- Fills the space between a sliding carriage and its drive belt, so that the belt can be clamped to the carriage without being pulled out of line.
- Datum: the carriage's flat underside, z = 0, and the belt's centre line.
- The belt is 6 wide, with 2 mm tooth pitch; its smooth back runs at z = -8.
- Carriage and clamp plate have holes for M3 screws, 5.5 to either side of the centre line. The plate presses on the belt's toothed side.
- Pull along the belt: 25 N in use, 41 N at most, both ways.
- Room across the belt: a bearing block 9.5 from the centre line on one side, a motor plate 10 from it on the other.
- Two in each machine, 800 a year.

This is a spacer whose height is given: 8 mm, so that the belt leaves its pulley straight. Flat 6061 bar of that thickness needs only sawing and drilling, and its faces serve as they are.

It is 18 wide, which leaves 0.5 to the bearing block and 1 to the motor plate. The two 3.4 holes stand 11 apart, with 7.6 between their edges, so the 6 mm belt passes between the screws without touching them. Along the belt it is 14 long, or seven teeth. Friction holds the belt: with 0.2 on both its faces, 41 N needs about 100 N of squeeze, which two M3 screws give easily. The screws run right through into the clamp plate, so the anchor itself needs no thread.

CAD program (FreeCAD, mm):

```python
"""Belt anchor. Here z = 0 is the face that lies on the belt's back, and z = 8 the one that meets the carriage's underside; the belt runs along x."""

import FreeCAD as App
import Part
from FreeCAD import Vector

ANCHOR, ANCHOR_HOLE = (14, 18, 8), 5.5
CLEAR = {2.5: 2.9, 3: 3.4, 4: 4.5, 5: 5.5}


def brick(size, z=0):
    return Part.makeBox(*size, Vector(-size[0] / 2, -size[1] / 2, z))


def pierce(shape, points, d, t=30):
    """Holes through a piece that lies on z = 0."""
    return shape.cut([Part.makeCylinder(d / 2, t, Vector(x, y, 0)) for x, y in points])


ANCHOR_HOLES = [(0, -ANCHOR_HOLE), (0, ANCHOR_HOLE)]

anchor = brick(ANCHOR)
anchor = pierce(anchor, ANCHOR_HOLES, CLEAR[3])

result = anchor
Part.show(result)
```
